In a robotic mower the blade motor's cup rises and falls by 60 mm through the tub's floor, and this part carries its guides. Take the cup's axis and the tops of the tub's screw posts as datum; x runs to the rear. The posts are at x −61/±30, −5/±68, 58/±60 and 61/±30 mm. The cup is up to 74.5 mm across.

Two 8 mm rods with M4 ends stand at x 80, y ±38 mm, starting 14 mm below datum. Midway between them a NEMA 17 stepper hangs underneath: 22 mm pilot, holes 31 mm square. The cup's sleeves slide on the rods and, at the lowest cut, land on this part 4 mm above datum; the cup's webs then reach down to 3.5 mm above it. The flange of a rubber bellows, 83.6 mm inside, 113.6 mm outside and 3.3 mm thick, must be clamped to a collar 2.5 mm below datum. A Hall board needs a post near x −17, y −50, 10.5 mm up. A stone can put 21 N m on the two rods, tipping them fore and aft. 20,000 needed yearly.

The rods stand up like cantilevers, so the base must hold 10.4 N m at each foot and keep them parallel. I mould it in 30% glass-filled nylon and mill the two rod seats in one set-up, because cored holes would have draft and could splay the rods.

Each seat is 18 mm deep and 8.03 mm across in a 13 mm boss, with a screw from below. A 3 mm plate alone would flex, so a rib 15 mm deep runs under it through each boss. Rib and plate together are 18 mm deep and about 2.6 mm thick. That gives a section modulus of 140 mm³ and 74 MPa, with the whole moment led forward, since no post stands behind the rods. The nylon takes that in an occasional knock. The rib's roots have a 1.5 mm radius against cracking.

A rim 8 mm high stiffens the plate's edge. Eight screws all round the opening press the rubber flange evenly, and a short ring below the plate centres it. The opening is 78 mm, so the cup passes clear.

The part in CadQuery (millimetres):

```python
"""Lift base. The cup's axis is x = y = 0; the datum, the tops of the tub's screw posts, lies at z = 150."""

import math
import cadquery as cq

WALL = 3
DRAFT, FINE_DRAFT = 1, 0.6  # degrees on walls; on bosses, ribs and bores
CLEAR = 4.4  # 3.9 thread-forming screw
SMALL_BOSS = 6
SMALL_PILOT = 2.3
SIDES = (-1, 1)
HALL_SENSOR_X = -17
HALL_PEG_X = 6.5
LIFT = 30
CUP_D = 72
BASE_Z = 150
BASE_SCREWS = [(-61, 30), (-5, 68), (58, 60), (61, 30)]  # they hold the base down all round the bellows' flange
BELLOWS_R = (41, 51)
SCREW_X = 80
STEPPER_HOLES = 31
RODS, ROD_D, ROD_Z, ROD_FLOOR, SLEEVE_Z = (SCREW_X, 38), 8, (136, 256), 2.5, (184, 220)  # in line with the stepper's lead screw, so that it can't cock the slide
RIB_T, ROOT_R = 2.8, 1.5  # thickness and radius at the root of the ribs under the base
BASE_RIB_ANGLE, BASE_RIB_X, BASE_RIB_DEEP = 22, (-84, 21), (-30, 8)  # a rib under the base through each rod's socket: its ends, and its deepest stretch, from the rod
HOME_MAGNET = (0, -50)
HOME_SEAT = (HOME_MAGNET[0] + HALL_SENSOR_X, HOME_MAGNET[1], BASE_Z + 10.5)
CORNER_R = 10


def slope(degrees):
    return math.tan(math.radians(degrees))


def both(points):
    """Each point on the left and on the right."""
    return [(x, s * y) for x, y in points for s in SIDES]


def peg(d, z0, z1, at=(0, 0), draft=FINE_DRAFT):
    """A round boss or core pin, d across at z0, that narrows toward z1 (and widens, with a negative draft)."""
    high = abs(z1 - z0)
    return cq.Solid.makeCone(d / 2, d / 2 - high * slope(draft), high, cq.Vector(*at, z0), cq.Vector(0, 0, z1 - z0))


def seat(d, z0, z1, at, lead=0.4, draft=0):
    """A hole from its mouth at z0 down to z1, with a lead-in. It is d across at z1."""
    mouth = d / 2 + (z0 - z1 - lead) * slope(draft)
    return (
        cq.Workplane("XZ", origin=(*at, 0))
        .polyline([(0, z0), (mouth + lead, z0), (mouth, z0 - lead), (d / 2, z1), (0, z1)])
        .close()
        .revolve(360, (0, 0), (0, 1))
    )


def pilot(d, z0, z1, at):
    """The cored hole for a thread-forming screw, d across at its mouth."""
    return seat(d - 2 * (z0 - z1) * slope(FINE_DRAFT), z0, z1, at, draft=FINE_DRAFT)


def outline(points, z, inset=0.0):
    """A closed outline at height z with rounded corners, moved in by inset."""
    return (
        cq.Workplane("XY", origin=(0, 0, z))
        .polyline(points)
        .close()
        .offset2D(-CORNER_R)
        .offset2D(CORNER_R - inset)
        .val()
    )


ROD_SEAT = (ROD_D + 0.03, SLEEVE_Z[0] - LIFT, ROD_Z[0])  # d, mouth, floor

(x0, y0), (x1, y1), (x2, y2), _ = BASE_SCREWS
half = [(SCREW_X + 24, RODS[1] + 8), (x2 + 6, y2 + 12), (x1 - 5, y1 + 10), (x0 - 10, y0 + 5)]
plan = half + [(x, -y) for x, y in reversed(half)]

base = cq.Workplane(obj=cq.Solid.makeLoft([outline(plan, BASE_Z), outline(plan, BASE_Z + 8, 8 * slope(DRAFT))], True))
base = base.cut(cq.Solid.makeLoft([outline(plan, BASE_Z + WALL, 2.6), outline(plan, BASE_Z + 9, 2.45)], True))  # leaves a rim
base = base.union(peg(2 * BELLOWS_R[0] + 1.2, BASE_Z + 1, BASE_Z - 2.5))  # pilots in the bellows' mouth

# sockets for the rods
for at in both([RODS]):
    for z in (ROD_Z[0] - ROD_FLOOR, SLEEVE_Z[0] - LIFT):
        base = base.union(peg(ROD_D + 5, z, BASE_Z + 1.5, at, -FINE_DRAFT))

# post, fin and clocking peg for a Hall board
hall_x, hall_y, hall_z = HOME_SEAT
fin = (
    cq.Workplane("XY", origin=(hall_x - HALL_PEG_X + 2, hall_y, BASE_Z + 1))
    .rect(8, 2.6)
    .extrude(hall_z - BASE_Z - 1, taper=FINE_DRAFT)
)
base = (
    base.union(peg(SMALL_BOSS, hall_z, BASE_Z + 1, (hall_x, hall_y), -FINE_DRAFT))
    .union(fin)
    .union(peg(1.8, hall_z, hall_z + 2, (hall_x - HALL_PEG_X, hall_y), 3))
)

# ribs with round roots on the underside, that thin toward their lower edge
(front, rear), low = BASE_RIB_X, ROD_Z[0] - 1
side = [(front, BASE_Z + 1), (front + 1, BASE_Z - 6), *((x, low) for x in BASE_RIB_DEEP), (rear - 0.2, BASE_Z - 3), (rear, BASE_Z + 1)]
wide = RIB_T / 2 + ROOT_R + 0.5
flank = [(wide, BASE_Z + 1), (wide, BASE_Z), (RIB_T / 2, BASE_Z), (RIB_T / 2 - (BASE_Z - low) * slope(FINE_DRAFT), low)]
rib = (
    cq.Workplane("YZ")
    .polyline(flank + [(-y, z) for y, z in reversed(flank)])
    .close()
    .extrude(100, both=True)
    .edges(cq.selectors.BoxSelector((-1, -2, BASE_Z - 0.5), (1, 2, BASE_Z + 0.5)))
    .fillet(ROOT_R)
    .intersect(cq.Workplane("XZ").polyline(side).close().extrude(20, both=True))
)
for x, y in both([RODS]):
    angle = -math.copysign(BASE_RIB_ANGLE, y)
    base = base.union(rib.rotate((0, 0, 0), (0, 0, 1), angle).translate((x, y, 0)))

base = base.cut(peg(CUP_D + 6, BASE_Z + 8, BASE_Z - 4))
base = base.cut(pilot(SMALL_PILOT, hall_z, BASE_Z + 2, (hall_x, hall_y)))

# NEMA 17: pilot 22, holes 31
base = base.cut(
    cq.Workplane("XY", origin=(SCREW_X, 0, BASE_Z - 1))
    .circle(22.2 / 2)
    .rarray(STEPPER_HOLES, STEPPER_HOLES, 2, 2)
    .circle(3.4 / 2)
    .extrude(5)
)
base = base.cut(
    cq.Workplane("XY", origin=(0, 0, BASE_Z - 1))
    .pushPoints(both(BASE_SCREWS))
    .circle(CLEAR / 2)
    .extrude(5)
)

for at in both([RODS]):
    base = base.cut(seat(*ROD_SEAT, at))
    base = base.cut(cq.Workplane("XY", origin=(*at, ROD_Z[0] - 4)).circle(CLEAR / 2).extrude(4))

result = base
```
